Side wall of a round sensor pod on a crawler. Heights z from the pod's inner face, angles from straight ahead, y across the front.
- Base and cover: 120 mm outside, 114.85 mm spigots; the wall spans z = 6 to 46. M2 threads: base at 90°, 180°, 270°, z = 12; cover at 45°, 135°, 225°, 315°, z = 43.2.
- Facing ahead: two 16 mm range finder faces at y = ±13, z = 18.5; between them a 4.5 mm lamp at z = 12 and a 4 mm light sensor at z = 25.5; a 6 mm microphone at y = −16, z = 34.5.
- A 2 mm guard wire enters ahead at z = 39.1 and lifts off with the cover. Guard bushes, 3.46 mm, at ±90°, z = 43.2; through them the ends of a second guard wire reach into the cover's spigot, where set screws hold them.
- Camera bracket: M2 threads at 27° and 35°, z = 19; a 4 mm lead sleeve at 30°, z = 26.
- Scrapes on rubble; no stray light inside. Two a year.

A ring open at both ends suits tube, so I turn it from 6061: 120 mm outside, 115 mm inside, 40 mm long. The bore slips over the spigots with 0.15 mm to spare. The 2.5 mm wall is thick enough for M2 countersunk heads, 1.24 mm deep, so the seven screws to base and cover lie sunk where the pod scrapes along rubble.

The sensors all look straight ahead, not along the radius. Their ports are therefore milled parallel to that direction, in one clamping, each 0.2 mm larger than its sensor.

The guard's wire gets a slot 3 mm wide that runs from z = 36.6 out through the rim. A closed hole would trap the wire; this way cover and guard come off together, once the second wire's ends, which pin the cover to the wall, are freed and sprung out of their bushes. Plain holes take the guard's bushes and the camera's lead, and two clearance holes let the bracket's screws in from inside. Black anodising hardens the surface and keeps reflections down, but it can't keep light out. No stray light inside is therefore a need that the pod as drawn misses: light enters round the wire in its slot, and by the cover's open 18 × 4 mm vent. Soft black foam, wrapped round the wire, must fill the slot without holding the wire fast, and the cover must be made light-tight, with a black baffle under the vent that still lets air pass.

CAD program (build123d, mm):

```python
"""Left pod drum."""

import math
from collections import namedtuple
from functools import cache
from build123d import *

THREAD_PITCH = {2: 0.4, 2.5: 0.45, 3: 0.5}  # ISO 261 coarse
CLEARANCE_HOLE = {2: 2.4, 2.5: 2.9, 3: 3.4}  # ISO 273 medium
SUNK_HEAD = 2.24  # ISO 10642 head, in diameters
REAM_STOCK = 0.1
EDGE = 0.3  # lead-in on turned edges
POD_D = 120
POD_L = 50
POD_WALL = 2.5
POD_RIM = 6
POD_COVER_RIM = 4
BASE_SCREW_Z, BASE_SCREWS = 12, (90, 180, 270)
COVER_SCREW_Z, COVER_SCREWS = 43.2, (45, 135, 225, 315)
SONAR_Z = 18.5
SONAR_PITCH = 26
SONAR_D = 16
SONAR_EYES = [(-6.5, 4.5), (7, 4)]  # lamp and light sensor between the transducers: along z, diameter
PORT_AT, PORT_D = (16, 34.5), {"left": 6, "right": 10}  # microphone or motion sensor
BUSH_SHANK_D = 3.5
GUARD_SLOT, GUARD_SLOT_FROM = (12, 3), 36.6  # open to the rim, so that cover and guard lift off together
CAMERA_Z = 17
CAMERA_PLATE_T = 4
CAMERA_FEET, CAMERA_LEAD = (27, 35), (30, 26, 4)  # screws from inside the drum; lead hole's angle, z, diameter
HEAD = (Align.CENTER, Align.CENTER, Align.MAX)
Bore = namedtuple("Bore", "kind size depth at along deeper", defaults=[0])
Turned = namedtuple("Turned", "start outside inside", defaults=[()])


def polar(radius, angle):
    return radius * math.cos(math.radians(angle)), radius * math.sin(math.radians(angle))


def radial_holes(kind, size, depth, radius, z, angles):
    return [Bore(kind, size, depth, Vector(*polar(radius, a), z), Vector(*polar(-1, a), 0)) for a in angles]


def mouth(bore, lift=0):
    """Where a screw's head sits on a hole, its shank pointing in."""
    return Location(Plane(bore.at - bore.along * lift, z_dir=-bore.along))


def drill_size(bore):
    if bore.kind.startswith("tapped"):
        return round(bore.size - THREAD_PITCH[bore.size], 2)
    if bore.kind == "reamed":
        return round(bore.size - REAM_STOCK * (1 + (bore.size > 6)), 1)
    return CLEARANCE_HOLE[bore.size] if bore.kind in ("clear", "sunk") else bore.size


def drill_depth(bore):
    """A blind thread is drilled two pitches deeper."""
    return bore.depth + 2 * THREAD_PITCH[bore.size] if bore.kind == "tapped" else bore.depth


def drill(bores):
    """Cuts holes into the part that is being built."""
    for kind, size, depth in dict.fromkeys(b[:3] for b in bores):
        alike = [b for b in bores if b[:3] == (kind, size, depth)]
        radius = drill_size(alike[0]) / 2
        with Locations(*[mouth(b) for b in alike]):
            Cylinder(max(size / 2, radius), depth, align=HEAD, mode=Mode.SUBTRACT)
            if kind == "tapped":
                Cylinder(radius, drill_depth(alike[0]), align=HEAD, mode=Mode.SUBTRACT)
            if kind in ("seat", "reamed"):
                Cone(size / 2, size / 2 + EDGE, EDGE, align=HEAD, mode=Mode.SUBTRACT)
            if kind == "sunk":
                Cone(size / 2, SUNK_HEAD * size / 2 + alike[0].deeper, (SUNK_HEAD - 1) * size / 2 + alike[0].deeper, align=HEAD, mode=Mode.SUBTRACT)


def turned_outline(turned):
    """Corners (radius, z) of a round piece's half section. Steps are (diameter, end) or (diameter, end, chamfer); grooves stay sharp."""
    def run(steps, sign):
        starts = [turned.start, *(s[1] for s in steps)]
        radii = [s[0] / 2 for s in steps]
        groove = [0 < k < len(steps) - 1 and sign > 0 and radii[k - 1] > radii[k] < radii[k + 1] for k in range(len(steps))]
        points = []
        for k, step in enumerate(steps):
            for z, other, way in ((starts[k], k - 1, 1), (step[1], k + 1, -1)):
                proud = not 0 <= other < len(steps) or sign * (radii[k] - radii[other]) > 2 * EDGE and not groove[other]
                edge = step[2] if way < 0 and len(step) > 2 else min(EDGE, (step[1] - starts[k]) / 4)
                points += [(radii[k] - sign * edge, z), (radii[k], z + way * edge)][::way] if proud and radii[k] else [(radii[k], z)]
        return points

    return run(turned.outside, 1), run(turned.inside or [(0, turned.outside[-1][1])], -1)


def turned_section(turned):
    outside, inside = turned_outline(turned)
    with BuildSketch(Plane.XZ) as section:
        with BuildLine():
            Polyline(*outside, *inside[::-1], close=True)
        make_face()
    return section.sketch


POD_BORE = POD_D - 2 * POD_WALL
DRUM_TO = POD_L - POD_COVER_RIM
POD_DRUM = Turned(POD_RIM, [(POD_D, DRUM_TO)], [(POD_BORE, DRUM_TO)])
DRUM_SCREW_HOLES = radial_holes("sunk", 2, POD_WALL + 0.1, POD_D / 2, BASE_SCREW_Z, BASE_SCREWS) + radial_holes("sunk", 2, POD_WALL + 0.1, POD_D / 2, COVER_SCREW_Z, COVER_SCREWS)
DRUM_HOOP_HOLES = radial_holes("plain", BUSH_SHANK_D, POD_WALL + 0.1, POD_D / 2, COVER_SCREW_Z, (-90, 90))
DRUM_CAMERA_HOLES = radial_holes("clear", 2, POD_WALL + 0.1, POD_D / 2, CAMERA_Z + CAMERA_PLATE_T / 2, CAMERA_FEET)
DRUM_SIDE_HOLES = {"left": DRUM_CAMERA_HOLES + radial_holes("plain", CAMERA_LEAD[2], POD_WALL + 0.1, POD_D / 2, CAMERA_LEAD[1], CAMERA_LEAD[:1]), "right": []}
PORT_Y = {"left": -PORT_AT[0], "right": PORT_AT[0]}  # under the guard on both pods


def drum_ports(side):
    """Sensor ports and the guard's slot, seen from the front."""
    with BuildSketch(Plane.YZ) as ports:
        with Locations((-SONAR_PITCH / 2, SONAR_Z), (SONAR_PITCH / 2, SONAR_Z)):
            Circle(SONAR_D / 2 + 0.1)
        for z, d in SONAR_EYES:
            with Locations((0, SONAR_Z + z)):
                Circle(d / 2 + 0.1)
        with Locations((PORT_Y[side], PORT_AT[1])):
            Circle(PORT_D[side] / 2 + 0.1)
        with Locations((0, GUARD_SLOT_FROM + GUARD_SLOT[0] / 2)):
            SlotOverall(*GUARD_SLOT, rotation=90)
    return ports.sketch


@cache
def make_pod_drum(side):
    with BuildPart() as part:
        revolve(turned_section(POD_DRUM))
        extrude(drum_ports(side), amount=POD_D, mode=Mode.SUBTRACT)
        drill(DRUM_SCREW_HOLES + DRUM_HOOP_HOLES + DRUM_SIDE_HOLES[side])
    return part.part


result = make_pod_drum('left')
```
